Please design the lid over a servo motor's resolver and plugs. Fitters take it off to reset the resolver, so it must come away easily after years in coolant splash, and seal to IP64 each time it goes back.

It sits on a housing 155 mm square. Take the joint as z 0, rearward positive, y up. The housing offers a 127 H8 bore, 4.5 mm or more deep, and round it a recess of 132.4 mm, 1.5 deep, with a 2 mm O-ring. M5 × 20 screws at (34, 69.5) and its quarter turns should reach 12 mm into the housing. Wires and a screw head stand up to 3.1 mm behind the joint, within radius 50. Mounting-screw heads pass 74.5 mm from the axis at 45°. There is room to z 40. It carries no load but its seal. 12,000 a year.

A lid that seals on a flat face does not cling as one with a radial seal would. So the joint face simply presses on the O-ring, and a pilot of 126.9 mm, 4 high, only centres it. Both are turned in one chucking on an A380 die casting, with the screw holes cast in.

The cover is 14 mm deep with a 6 mm back. Inside, its floor lies at z 8, about 5 mm clear of the wires. Between the sealing land and a 3 mm skirt the casting is hollowed, which saves metal and keeps the walls even, with 14.5 mm bosses left round the screws. The heads seat at z 8, which gives the 12 mm of grip and sinks them 1 mm below the back.

Sealing faces stick all the same, so each flat has a notch 10 wide and 5 deep at the joint for a screwdriver.

The part in FreeCAD (millimetres):

```python
"""Rear cover."""

import FreeCAD as App
import Part
from FreeCAD import Vector
from math import atan2, cos, degrees, radians, sin, sqrt, tan

HALF = 77.5
SHOULDER_X, FLANK_LEAN, SHOULDER_R, VALLEY_R = 39.5, 26, 9, 12
COVER_AT = 215.5
BACK_AT = 229.5
COVER_L = BACK_AT - COVER_AT
FLANGE_CORNERS = 186
STOCK = 0.5
LEAD_IN = 0.5
COVER_DRAFT = 1.5
DRAFT_SHORT = 3
TIE_XY = (34, 69.5)
CLEARANCE = {4: 4.5, 5: 5.5, 6: 6.6}
COVER_BORE = 127
COVER_WALL, COVER_PILOT_H, COVER_PILOT_ID, COVER_PLAY, COVER_SCREW_AT = 6, 4, 122, 0.1, 8
CORD_SEAT_D = 132.4
NOTCH_X, NOTCH_W, NOTCH_L, NOTCH_DEPTH = -25, 10, 9, 5
COVER_SKIRT, COVER_BOSS_D = 3, 14.5
MOAT_R = 1.2


def polar(r, angle):
    return r * cos(radians(angle)), r * sin(radians(angle))


def turned(points, angle):
    """The points turned about the axis; a corner keeps its radius."""
    c, s = polar(1, angle)
    return [(x * c - y * s, x * s + y * c, *rest) for x, y, *rest in points]


def pinwheel(*points):
    return [p for k in range(4) for p in turned(points, 90 * k)]


def turn(start, end):
    """The shorter way round from one angle to the other."""
    return (end - start + 180) % 360 - 180


def rounded(corners):
    """The arcs of an outline through corners (x, y, radius), counterclockwise.

    An arc is (x, y, radius, start, end): its centre, its radius, negative in a
    hollow corner, and the angles of the outward normal at its ends.
    """
    arcs = []
    for i, (x, y, r) in enumerate(corners):
        before, after = corners[i - 1], corners[(i + 1) % len(corners)]
        start = degrees(atan2(y - before[1], x - before[0])) - 90
        end = degrees(atan2(after[1] - y, after[0] - x)) - 90
        half_turn = turn(start, end) / 2
        if half_turn < 0:
            r = -r
        dx, dy = polar(r / cos(radians(half_turn)), start + half_turn)
        arcs.append((x - dx, y - dy, r, start, end))
    return arcs


def outline(arcs, z, inset=0):
    """A closed wire of the arcs and the lines between them, moved inwards by inset."""
    spans = []
    for x, y, r, start, end in arcs:
        span = []
        for angle in (start, start + turn(start, end) / 2, end):
            dx, dy = polar(r - inset, angle)
            span.append(Vector(x + dx, y + dy, z))
        spans.append(span)
    edges = []
    for i, span in enumerate(spans):
        last = spans[i - 1][2]
        if last.distanceToPoint(span[0]) > 1e-6:
            edges.append(Part.LineSegment(last, span[0]).toShape())
        edges.append(Part.Arc(*span).toShape())
    return Part.Wire(edges)


def lean(length, angle):
    return abs(length) * tan(radians(angle))


def drafted(arcs, start, end, angle):
    """A prism that narrows from z = start to z = end."""
    return Part.makeLoft([outline(arcs, start), outline(arcs, end, lean(end - start, angle))], True, True)


def tip_rounded(solid, z, radius):
    """The solid with its edges at height z rounded."""
    return solid.makeFillet(radius, [e for e in solid.Edges if abs(e.CenterOfMass.z - z) < 1e-3])


def core_pin(d, start, end, angle=DRAFT_SHORT):
    """The room of a tapered die pin, d across at its tip."""
    return Part.makeCone(d / 2 + lean(end - start, angle), d / 2, abs(end - start),
                         Vector(0, 0, start), Vector(0, 0, end - start))


def shoulder_x(inset):
    return SHOULDER_X - inset * tan(radians(45 - FLANK_LEAN / 2))


def flank_x(y, inset):
    return shoulder_x(inset) + lean(HALF - inset - y, FLANK_LEAN)


def body_corners(inset=0):
    half, x = HALF - inset, shoulder_x(inset)
    valley = flank_x(0, inset) / (1 + lean(1, FLANK_LEAN))
    return pinwheel((half, x, SHOULDER_R - inset), (valley, valley, VALLEY_R + inset), (x, half, SHOULDER_R - inset))


def cover_notches():
    """One in each flat, to pry the cover off."""
    left, right, floor = NOTCH_X - NOTCH_W / 2, NOTCH_X + NOTCH_W / 2, HALF - NOTCH_DEPTH
    notch = [(left, floor, 1.5), (right, floor, 1.5), (right, HALF + 2, 1.5), (left, HALF + 2, 1.5)]
    return [drafted(rounded(turned(notch, 90 * k)), -STOCK, NOTCH_L, DRAFT_SHORT) for k in range(4)]


def boss_corner(normal, side):
    """The moat's corner between a screw boss and the skirt: its centre and the angle towards the boss."""
    bx, by = TIE_XY
    nx, ny = polar(1, normal)
    out = (shoulder_x(COVER_SKIRT) - bx) * nx + (HALF - COVER_SKIRT - by) * ny - MOAT_R
    along = side * sqrt((COVER_BOSS_D / 2 + MOAT_R) ** 2 - out ** 2)
    x, y = bx + out * nx - along * ny, by + out * ny + along * nx
    return x, y, degrees(atan2(by - y, bx - x))


def moat_arcs():
    """The outer edge of the moat, inside the skirt and round the screw bosses and notches."""
    top = HALF - COVER_SKIRT
    # screw boss
    x1, y1, toward1 = boss_corner(FLANK_LEAN, -1)
    x2, y2, toward2 = boss_corner(90, 1)
    # wall round the notch
    left = NOTCH_X - NOTCH_W / 2 - COVER_SKIRT
    right = NOTCH_X + NOTCH_W / 2 + COVER_SKIRT
    notch_y = HALF - NOTCH_DEPTH - COVER_SKIRT + 3
    # shoulder beside the notch
    shoulder, valley = rounded(body_corners(COVER_SKIRT))[3:5]
    sx, sy, sr = shoulder[:3]
    x3 = left - MOAT_R
    y3 = sy + sqrt((sr - MOAT_R) ** 2 - (x3 - sx) ** 2)
    touch = degrees(atan2(y3 - sy, x3 - sx))
    quarter = [
        (x1, y1, MOAT_R, FLANK_LEAN, toward1),
        (*TIE_XY, -COVER_BOSS_D / 2, toward1, toward2),
        (x2, y2, MOAT_R, toward2, 90),
        (right + MOAT_R, top - MOAT_R, MOAT_R, 90, 180),
        (right - 3, notch_y, -3, 180, 90),
        (left + 3, notch_y, -3, 90, 0),
        (x3, y3, MOAT_R, 0, touch),
        (sx, sy, sr, touch, shoulder[4]),
        valley,
    ]
    return [(x, y, r, start + 90 * k, end + 90 * k)
            for k in range(4) for x, y, r, start, end in turned(quarter, 90 * k)]


def rear_cover_casting():
    face, floor, tip = -STOCK, COVER_L - COVER_WALL, -COVER_PILOT_H - STOCK
    casting = tip_rounded(drafted(rounded(body_corners()), face, COVER_L, COVER_DRAFT), COVER_L, 1.5)
    casting = casting.fuse(core_pin(COVER_BORE + 0.4, face, tip))

    bore = Part.makeCone(COVER_PILOT_ID / 2, COVER_PILOT_ID / 2 - lean(floor - tip, DRAFT_SHORT),
                         floor - tip, Vector(0, 0, tip))
    casting = casting.cut(tip_rounded(bore, floor, 2))

    moat = drafted(moat_arcs(), face, floor, DRAFT_SHORT)
    moat = moat.cut(core_pin(CORD_SEAT_D + 1.2, floor, face))
    casting = casting.cut(tip_rounded(moat, floor, 0.6))

    for notch in cover_notches():
        casting = casting.cut(notch)
    for x, y in pinwheel(TIE_XY):
        casting = casting.cut(core_pin(CLEARANCE[5], face, COVER_SCREW_AT).translated(Vector(x, y, 0)))
        casting = casting.cut(core_pin(9.6, COVER_L, COVER_SCREW_AT, 4).translated(Vector(x, y, 0)))
    return casting.removeSplitter()


pilot, tip = (COVER_BORE - COVER_PLAY) / 2, -COVER_PILOT_H
spigot = Part.makeCone(pilot - LEAD_IN, pilot, LEAD_IN, Vector(0, 0, tip)).fuse(
    Part.makeCylinder(pilot, -tip - LEAD_IN, Vector(0, 0, tip + LEAD_IN)))
turned_off = Part.makeCylinder(FLANGE_CORNERS, 1 - tip, Vector(0, 0, tip - 1)).cut(spigot)
cover = rear_cover_casting().cut(turned_off)

result = cover.removeSplitter()
Part.show(result)
```
